The lance of a pressure washer is joined to its gun by hand, and this nut draws the two together. The gun's end is a 16 mm stem with a 19.8 mm collar, 4 mm thick; the collar's front face is the datum. The lance's end butts on that face and has an M22 x 1.5 outside thread, 12 mm long. The nut must turn freely on the stem and pull on the collar's back. A moulded polypropylene grip is pressed over it from the lance's side, flush with its front end 14 mm ahead of the datum. The grip's bore is 31.92 mm there and widens rearward by 1 in 50. The joint is sealed on a 14 mm bore and holds 200 bar. It is undone often, wet and sometimes gritty. 20,000 a year.

The seal's bore gives the pull: 154 mm² x 20 MPa = 3.1 kN. The nut passes it from the thread to a lip behind the collar. The lip is 4 mm thick and has a 16.2 mm hole, so it turns freely on the stem. It bears on the collar over 102 mm², at 30 MPa, and shears at 12 MPa.

I turn it from brass, which does not rust on a thread that is opened wet. The M22 thread is 14 mm long, so all 12 mm of the lance's thread can enter. Behind it a 20.5 mm bore gives the collar room and the threading tool its run-out.

The outside tapers from 32.4 mm near the rear to 32 mm at the front, to match the grip. The grip therefore slides on loosely and tightens only over the last few millimetres, by about 0.08 mm. A knurl under it carries the hand's torque.

The part in CadQuery (millimetres):

```python
"""Coupling nut. z = 0 is its rear end, 8 mm behind the datum (the collar's front face), and z points toward the lance.

The knurl under the grip, from z = 3 to the front, is not modelled.
"""

import cadquery as cq

NUT_D, TAPER = 32, 1 / 50  # front diameter, and taper on diameter, of the seat on which the grip is pressed
LENGTH = 22
BORE_STEPS = [(22, 14), (20.5, 18), (16.2, 22)]  # (diameter, depth from the mouth)

body = (
    cq.Workplane("XZ")
    .polyline([(0, 0), (NUT_D / 2, 0), ((NUT_D + 21.5 * TAPER) / 2, 0.5), (NUT_D / 2, LENGTH), (0, LENGTH)])
    .close()
    .revolve(360, (0, 0), (0, 1))
)

for d, depth in BORE_STEPS:
    body = body.cut(cq.Workplane("XY", origin=(0, 0, LENGTH - depth)).circle(d / 2).extrude(depth))

result = body
```
